A quadcopter's front and rear arms on each side need tying together, so that neither swings about its root. Design the tie.

Put the datum midway between the two arms, with y along the aircraft and x outboard. Each arm offers a flat lug underneath with two M3 clearance holes: (0.1, 94.3) and (7.1, 99.1) on the rear arm, and the same at negative y on the front arm. The lugs are 8 mm thick. When the aircraft is set down, the ground is about 13 mm below the front lugs but only 3.7 mm below the rear ones.

A motor's peak torque of 0.6 N m turns each arm about its root, 111 mm inboard of the lug, which gives about 5.5 N along the part, pull or push. Branch strikes add more, of unknown size. Assemblers shouldn't have to tell left from right. With two per aircraft, we need 20,000 a year, cheaply.

Buckling sets the section. Phenolic laminate is the cheap sheet, with E about 8.6 GPa. A strip 8 mm wide and 2 mm thick has I = 5.3 mm⁴. Over the 189 mm between the inner holes, taken as pinned, it buckles at π²EI/L² = 12.7 N, against 5.5 N needed. At 1 mm it would buckle at 1.6 N and fail.

The ends flare outboard to take both holes, since two bolts at each end also stop the joint from turning. A window lightens each flare.

The part is routed flat and symmetrical front to rear, so half a turn makes a left brace into a right one. The 3.2 mm holes have a lead-in on the underside, where the bolts enter. At the rear, 2 mm of sheet and a 1.65 mm button head only just fit in the 3.7 mm above the ground. How it survives branch strikes is still to be tested.

The model, in CadQuery:

```python
"""Side brace."""

from math import atan2, cos, sin
import cadquery as cq

MOTOR_X, MOTOR_Y = 168, 135
CORNERS = {"front left": (1, -1), "rear left": (1, 1), "rear right": (-1, 1), "front right": (-1, -1)}
BRACE_T = 2
M3_CLEAR = 3.2
LEAD_IN = 0.3
MID_POST = (12, 36)
ROOT_NUT = (18.6, 27)
ROOT_MID = ((MID_POST[0] + ROOT_NUT[0]) / 2, (MID_POST[1] + ROOT_NUT[1]) / 2)
ARM_ANGLE = atan2(MOTOR_Y - ROOT_MID[1], MOTOR_X - ROOT_MID[0])
BRACE_BOLTS = [(-51.5, 8.5), (-60, 8.5)]


def by_arm(corner, u, v, z):
    """The point at u, v of a corner's arm."""
    sx, sy = CORNERS[corner]
    return (sx * (MOTOR_X + u * cos(ARM_ANGLE) + v * sin(ARM_ANGLE)), sy * (MOTOR_Y + u * sin(ARM_ANGLE) - v * cos(ARM_ANGLE)), z)


BRACE_X, BRACE_W = 123, 8
BRACE_END = [(BRACE_W / 2, 36, 80), (12.5, 100.5, 3), (10, 105.5, 2), (-BRACE_W / 2, 96, 3)]
BRACE_WINDOW = [(3.5, 68, 1), (6.7, 68, 1), (10.2, 94.5, 1), (3.5, 91, 1)]
BRACE_HOLES = [(x - BRACE_X, side * y) for x, y, _ in (by_arm("rear left", u, v, 0) for u, v in BRACE_BOLTS) for side in (1, -1)]


def outline(corners, thickness):
    """A plate through (x, y, corner radius)."""
    plate = cq.Workplane("XY").polyline([c[:2] for c in corners]).close().extrude(thickness)
    for x, y, r in corners:
        if r:
            plate = plate.edges(cq.selectors.NearestToPointSelector((x, y, thickness / 2))).fillet(r)
    return plate


brace = outline(BRACE_END + [(x, -y, r) for x, y, r in reversed(BRACE_END)], BRACE_T)
for side in (1, -1):
    brace = brace.cut(outline([(x, side * y, r) for x, y, r in BRACE_WINDOW], BRACE_T))

# M3 clearance holes, with a lead-in where the bolt enters from below
brace = (
    brace.faces("<Z")
    .workplane(origin=(0, 0, 0))
    .pushPoints(BRACE_HOLES)
    .cskHole(M3_CLEAR, M3_CLEAR + 2 * LEAD_IN, 90)
)

result = brace
```
